Each of the two lead screws that set a tape track's width needs a bearing at its front end. The block stands on a deck. Sizes are from the screw's axis and from its front shoulder, where it steps from 8 to 6, in millimetres.
- Ball bearing 686: 6 × 13 × 5, inner ring 8.2 across. It sits against the shoulder and takes the screw's push toward the front.
- The deck is 13 below the axis, with M4 threads 10 to either side and 4 in front of the shoulder.
- The moving rail comes to 0.6 behind the shoulder; a belt pulley begins 8.5 in front of it.
- A work plate passes 23 above the axis.
- Forearms on the rail can push one screw forward with 50 N.
- Needed: 240 a year, from a shop that mills and bores.

Between the rail and the pulley there are 9.1 for the whole block. It takes 8: a bearing seat 5 deep and a lip of 3 in front of it. The seat opens toward the rail, so the screw's forward push runs through the bearing into the lip and no retaining ring is needed. The lip's hole is 10, which supports the outer ring and clears the inner one by 0.9.

The block is 28 wide and 22 high, milled from 6061-T6 and anodised. The seat is bored to 12.99 for a light press, with a small lead-in. There is 2.5 of metal above the bearing.

Two M4 screws pass down through the full height, one on either side of the bearing. A push of 50 N at 13 above the deck tips the block over its front edge, 4 from the screws: 50 × 13 / 4 / 2 = 81 N on each, which M4 holds easily.

The part in OpenSCAD (millimetres):

```openscad
// Front bearing block.

$fn = 96;

CLEAR = 4.5;  // ISO 273 clearance hole for M4
GRIP = 0.01;  // comes off a bore that holds a bearing
LEAD_IN = 0.4;  // chamfer at the mouth of a bearing's or bush's seat
BEARING_D = 13;  // 686: outside
BEARING_W = 5;  // 686: width
DECK_Z = 110;
SCREW_Z = 123;
BLOCK_W = 28;
BLOCK_HOLES = 20;
FRONT_BLOCK_T = 8;
LOW_BLOCK_H = 22;
eps = 0.01;

// A bore for a bearing or bush, with a lead-in.
module bore_seat(d, depth) {
    translate([0, 0, -eps]) {
        cylinder(d = d, h = depth + eps);
        cylinder(r1 = d / 2 + LEAD_IN + eps, r2 = d / 2, h = LEAD_IN + eps);
    }
}

// A block that stands on the deck round a width screw, which lies on z.
module screw_block(length, top) {
    difference() {
        translate([-BLOCK_W / 2, DECK_Z - SCREW_Z, 0])
            cube([BLOCK_W, top - DECK_Z, length]);
        for (x = [-BLOCK_HOLES / 2, BLOCK_HOLES / 2])
            translate([x, top - SCREW_Z + eps, length / 2])
                rotate([90, 0, 0])
                    cylinder(d = CLEAR, h = top - DECK_Z + 2 * eps);
    }
}

difference() {
    screw_block(FRONT_BLOCK_T, DECK_Z + LOW_BLOCK_H);
    translate([0, 0, -eps])
        cylinder(d = BEARING_D - 3, h = FRONT_BLOCK_T + 2 * eps);
    bore_seat(BEARING_D - GRIP, BEARING_W);
}
```
